Close the starboard flank of a drone's body between its two arm roots, and carry the connectors that live there. Datum: body centre, on the bottom plate; y backward, z up, all x to starboard.

- The top plate is at z = 38, and both plates end at x = 62, but for an ear of the top plate at y = -38 that reaches x = 85. Under the ear, at x = 72, hangs a rubber damper ring 22 mm across, squeezed from 8.9 to 7.5 mm high. Posts of 6 mm stand between them at x = 53, y = -38 and 56.
- Four motor sockets, 21 x 8.5 mm and 14 long, sit at x = 36.5, z = 15 and 26. Two face forward with their mouths at y = -44, two backward at y = 44. They are plugged by hand.
- Speed controllers under them reach x = 27, with board tops at z = 6.1, and need air.
- An SMA aerial socket (6.35 mm thread, 8 mm hexagon) points out, back and up along (13, 3, 15) from x = 72, y = -11, z = 31. Its aerial is 200 mm long and weighs 12 g.

60 a year.

A wall, two socket racks and a slanted aerial seat would be several pieces in sheet. At 60 a year I print them as one in nylon powder.

The wall is 4 mm thick and 132 mm long, and stops 0.4 mm short of the top plate. It needs no screws: two 9 mm sleeves with 6.3 mm bores slip over the posts, and the plates trap them.

A flat wall would stand 0.5 mm from the damper ring, which swells to about 23.5 mm across when squeezed, and so would rub on it. The outer face is therefore sunk 2 mm there, over 24 mm of length and 9 mm down from the top edge, which leaves 1.75 mm beside the squeezed ring. Of the wall, 2 mm is left there.

Each rack is a 5 mm thick block with two openings, 0.3 mm over the sockets' size for bonding. A 5 mm web ties it to the wall, for the push of plugging bends it across its thin side. If a three-pole plug takes 50 N, 20 mm from the wall, that is 1000 N mm on a section of 22.3 x 5 mm, or 11 MPa; printed nylon breaks at about 48. With web and wall of 2 mm, the push would be 22 mm from the wall and put 74 MPa into the web. The front web meets its post's sleeve 12 mm from the push, but at 2 mm it would still see 40 MPa, which is too near. The wall is 4 mm thick for the same push: it sees about 20 MPa where the slots weaken it, and at 2 mm it would see four times that. Each rack's underside is about 3 mm above the controller's board.

The aerial's boss stands on a buttress. It has a 3 mm wall for the thread and a hexagon pocket, 8.2 mm across flats, so the socket cannot turn while its nut is tightened. Six slots of 3 x 20 mm let air through. There is also a small hood with a 10 x 4 mm window; no connector faces it, and the rear post's sleeve stands right behind, so it is no more than another air hole.

The model, in CadQuery:

```python
"""Starboard panel, drawn as its port twin and mirrored. Here starboard is -x, and the brief's datum on the bottom plate is at z = 31."""

import math

import cadquery as cq

PRINT_PLAY = 0.4  # between a printed wall and the plate above it
FLOOR_T = 2
FOOT_H = 29
GAP = 38  # between the plates of the body
FLOOR_Z = FOOT_H + FLOOR_T
ROOF_Z = FLOOR_Z + GAP
BODY_HALF = 62
POST_D = 6
POST_X = 53
SIDE_POST_Y = (-38, 56)
ARM_Z = FLOOR_Z + GAP / 2
BOND_PLAY = 0.3
ARM_PLUG = (21, 8.5, 14)
ARM_PLUG_X, ARM_PLUG_Y, ARM_PLUG_Z, HOLDER_Y, HOLDER_T, HOLDER_WALL = 36.5, 44, {1: 57, -1: 46}, 38, 5, 1.4
PANEL_T, FLANK_L = 4, 132
PANEL_X = BODY_HALF - 1.5
RING_SINK = (2, 24, 9)  # the sunk face beside the damper ring: depth, length, and height from the top edge
POST_SLEEVE_D = 9
AERIAL_FOOT = (72, -11, 62)
AERIAL_WAY = (13, 3, 15)
SMA_D = 6.35
SMA_FLATS = 8
SMA_FACE = -2.4
SMA_WALL = 3
UP = (True, True, False)
SIDES = (1, -1)

AERIAL = cq.Plane(origin=AERIAL_FOOT, xDir=(AERIAL_WAY[2], 0, -AERIAL_WAY[0]), normal=AERIAL_WAY)


def make_port_panel():
    """Closes the flank between the arm roots, and carries an aerial's socket and the sockets of two arms."""
    hood, low, high = (SIDE_POST_Y[1] - 3, ROOF_Z - 10), ARM_PLUG_Z[-1], ARM_PLUG_Z[1]
    holder = (ARM_PLUG[0] + 2 * HOLDER_WALL, HOLDER_T, high - low + ARM_PLUG[1] + 2 * HOLDER_WALL)

    panel = cq.Workplane("XY", origin=(PANEL_X - PANEL_T / 2, 0, FLOOR_Z)).box(
        PANEL_T, FLANK_L, GAP - PRINT_PLAY, centered=UP
    )
    # hood, hollowed and given its window below
    panel = panel.union(cq.Workplane("XY", origin=(PANEL_X + 4, *hood)).box(10, 24, 18))

    # buttress of the aerial
    buttress = (
        cq.Workplane("YZ", origin=(PANEL_X - 1, 0, 0))
        .polyline([(-22, FLOOR_Z), (2, FLOOR_Z), (14, 58), (14, ROOF_Z - 4), (-22, ROOF_Z - 4)])
        .close()
        .extrude(3)
    )
    face = cq.Workplane(AERIAL).workplane(offset=SMA_FACE)
    # keeps the socket from turning
    nut = (
        cq.Workplane(AERIAL)
        .workplane(offset=SMA_FACE - SMA_WALL)
        .polygon(6, (SMA_FLATS + 0.2) / math.cos(math.pi / 6))
        .extrude(-30)
    )
    panel = (
        panel.union(buttress)
        .union(face.circle(7).extrude(-19.5))
        .cut(face.circle((SMA_D + 0.25) / 2).extrude(-SMA_WALL))
        .cut(nut)
    )

    panel = panel.cut(cq.Workplane("XY", origin=(PANEL_X + 1.5, *hood)).box(12, 21, 15))
    panel = panel.cut(cq.Workplane("XY", origin=(PANEL_X + 6.5, *hood)).box(10, 10, 4))

    for y in (-59, -53, -47, 19, 25, 31):  # cooling slots
        panel = panel.cut(cq.Workplane("XY", origin=(PANEL_X, y, ARM_Z - 2)).box(10, 3, 20))

    for side in SIDES:
        place = cq.Workplane("XY", origin=(ARM_PLUG_X, side * HOLDER_Y, (low + high) / 2))
        panel = panel.union(place.box(*holder))
        # web, as thick as the rack
        panel = panel.union(
            place.box(PANEL_X - ARM_PLUG_X - 1, HOLDER_T, holder[2], centered=(False, True, True))
        )

    plug = (
        cq.Workplane("XY")
        .box(ARM_PLUG[0] + BOND_PLAY, 2 * ARM_PLUG_Y, ARM_PLUG[1] + BOND_PLAY)
        .edges("|Y")
        .fillet(2)
    )
    for z in (low, high):
        panel = panel.cut(plug.translate((ARM_PLUG_X, 0, z)))

    for y in SIDE_POST_Y:
        post = cq.Workplane("XY", origin=(POST_X, y, FLOOR_Z))
        rib = cq.Workplane("XY", origin=(POST_X + 5, y, FLOOR_Z)).box(4, 3, GAP - PRINT_PLAY, centered=UP)
        panel = (
            panel.union(post.circle(POST_SLEEVE_D / 2).extrude(GAP))
            .union(rib)
            .cut(post.circle(POST_D / 2 + 0.15).extrude(GAP))
        )

    # sunk face; cut last, as web and sleeve reach into it
    sink = cq.Workplane("XY", origin=(PANEL_X, SIDE_POST_Y[0], ROOF_Z - PRINT_PLAY)).box(
        2 * RING_SINK[0], RING_SINK[1], 2 * RING_SINK[2]
    )
    return panel.cut(sink)


result = make_port_panel().mirror("YZ")
```
